Axial impeller for a 12 V electronics fan, moving air from the intake down to the outlet.

Datum: the flat top of the motor's steel cup, on the axis.
- Cup: 48 mm diameter, 24.4 mm high. Its top, 1 mm thick with 1.7 mm free beneath, has three 3 mm holes on a 20 mm radius, and a boss of 11.5 mm diameter, 2.6 mm high.
- Room: a bore of 115 mm diameter; a plate 4.6 mm above the datum, fixed struts 27.9 mm below it.
- Turns anticlockwise, seen from the intake, at 4,200 rpm; the motor takes 22 W.
- Must run true on the cup, never slip, and allow balancing by added weight.
- Must not feed a flame.
- 16,000 a year.

I mould it in flame-retardant PBT with 30% glass. The tips run at 25 m/s, so the spin stress is about ρv² = 1 MPa, and stiffness matters more than strength.

Nine blades reach 113 mm diameter, 1 mm inside the bore. Each sweeps 32 of its 40 degrees, so blades do not overlap in plan and the mould opens straight, without slides. They stand about 40 degrees to the plane of rotation at the tip and 60 at the hub, where they move slower.

The hub's bore is wider than the cup. Six ribs bridge the gap and grip the cup with 0.1 mm of press on the diameter, which centres it without straining the whole hub. The pockets between the ribs take balancing putty. The floor is glued to the cup, and three 2.5 mm pegs in its holes carry the drive if the glue lets go.

The plastic enters on the axis, to fill all blades alike. Drilling out the gate leaves the 11.8 mm hole for the boss.

The model, in CadQuery:

```python
"""Impeller. Turns anticlockwise from above. The hub is drafted upward, and downward under each blade.
z = 0 is the plate over the intake; the datum, the top of the motor's cup, is at z = -4.6."""

import math

import cadquery as cq

FAN_H = 38
HUB_D, HUB_TOP, HUB_BOTTOM, RECESS_D, BOSS_D, POCKET_R = 55, -2, -30, 25, 11.5, 17
BLADES, BLADE_D, SECTION_R = 9, 113, (25, 70)
BLADE_SECTIONS = [(-3.5, -9, 1, 1.6), (-15, -26, -16, 2.2), (HUB_BOTTOM, -41, -31, 1.6)]  # z, root and tip angle, width
SHUT_OFF = 3.4  # the mould's halves meet on a ramp that leans this many degrees round the hub
CUP_D = 48
CUP_TOP = -4.6
PEG_D = 2.5
PEG_R = 20
HUB_BORE, CUP_RIBS, CUP_PRESS, CUP_GRIP = 50, 6, 0.1, 14  # ribs in the hub grip and centre the cup


def blade_line(z, root, tip):
    """Ends of a blade's lower face at one height, and the way to its upper face."""
    inner, outer = (
        cq.Vector(r * math.cos(math.radians(angle)), r * math.sin(math.radians(angle)), z)
        for r, angle in zip(SECTION_R, (root, tip))
    )
    along = (outer - inner).normalized()
    return inner, outer, cq.Vector(along.y, -along.x, 0)


def loft(sections):
    """Smooth solid through closed polygons."""
    wires = [cq.Wire.makePolygon(points, close=True) for points in sections]
    return cq.Workplane(obj=cq.Solid.makeLoft(wires))


def blade_shadow():
    """The room under one blade, which the mould's core fills."""
    (top, *lead, _), bottom = BLADE_SECTIONS[0], BLADE_SECTIONS[-1][0]
    sections = []
    for z, root, tip, width in BLADE_SECTIONS:
        inner, outer, back = blade_line(z, root, tip)
        ramp = blade_line(z, *(angle + SHUT_OFF * (top - z) / (top - bottom) for angle in lead))
        middle = back * (width / 2)
        sections.append([inner + middle, outer + middle, ramp[1] + back * 0.2, ramp[0] + back * 0.2])
    return loft(sections)


def cone(bottom_r, top_r, top, h):
    """Upright cone that hangs down from the height top."""
    return cq.Workplane(obj=cq.Solid.makeCone(bottom_r, top_r, h, cq.Vector(0, 0, top - h)))


def around(body, count):
    """Copies of a body, turned evenly about the shaft."""
    return cq.Workplane("XY").polarArray(0, 0, 360, count).eachpoint(lambda loc: body.val().moved(loc))


r, height = HUB_D / 2, HUB_TOP - HUB_BOTTOM

sections = []
for z, root, tip, width in BLADE_SECTIONS:
    inner, outer, back = blade_line(z, root, tip)
    sections.append([inner, inner + back * width, outer + back * width, outer])
blade = loft(sections).intersect(cq.Workplane("XY").circle(BLADE_D / 2).extrude(-FAN_H))

pad = blade_shadow().intersect(cone(r + 0.2, r + 0.5, HUB_TOP, height))

# its flanks are drafted, its crest is not, and its end is a lead-in
grip, root = (CUP_D - CUP_PRESS) / 2, HUB_BORE / 2 + 0.5
rib = (
    cq.Workplane("XZ", origin=(0, 0, CUP_TOP))
    .polyline([(grip, 0), (grip, -CUP_GRIP), (root, -CUP_GRIP - 4), (root, 0)])
    .close()
    .revolve(30, (0, 0, 0), (0, 1, 0))
    .intersect(
        cq.Workplane("XY", origin=(0, 0, CUP_TOP))
        .polarArray(grip, 15, 360, 1)
        .rect(6, 1.3)
        .extrude(-CUP_GRIP - 4, taper=0.6)
    )
)

impeller = cone(r, r - 0.3, HUB_TOP, height).edges(">Z").fillet(1.4)
impeller = impeller.union(around(blade.union(pad), BLADES))

impeller = (
    impeller.cut(cone(RECESS_D / 2 - 0.5, RECESS_D / 2, HUB_TOP, 1))
    .cut(cq.Workplane("XY", origin=(0, 0, HUB_TOP)).circle(BOSS_D / 2 + 0.15).extrude(-height))
    .cut(
        cq.Workplane("XY", origin=(0, 0, HUB_TOP))
        .polarArray(POCKET_R, 60, 360, 3)
        .rect(3, 1.5)
        .extrude(-1)
    )
)

# for the motor's cup
seat = cone(HUB_BORE / 2 + 0.3, HUB_BORE / 2, CUP_TOP, CUP_TOP - HUB_BOTTOM).edges(">Z").fillet(0.8)
impeller = impeller.cut(seat)

# the pockets between them take the balancing putty
impeller = impeller.union(around(rib, CUP_RIBS))

# drive pegs
pegs = (
    cq.Workplane("XY", origin=(0, 0, CUP_TOP))
    .polarArray(PEG_R, 0, 360, 3)
    .circle(PEG_D / 2)
    .extrude(-1.5)
)
impeller = impeller.union(pegs)

result = impeller
```
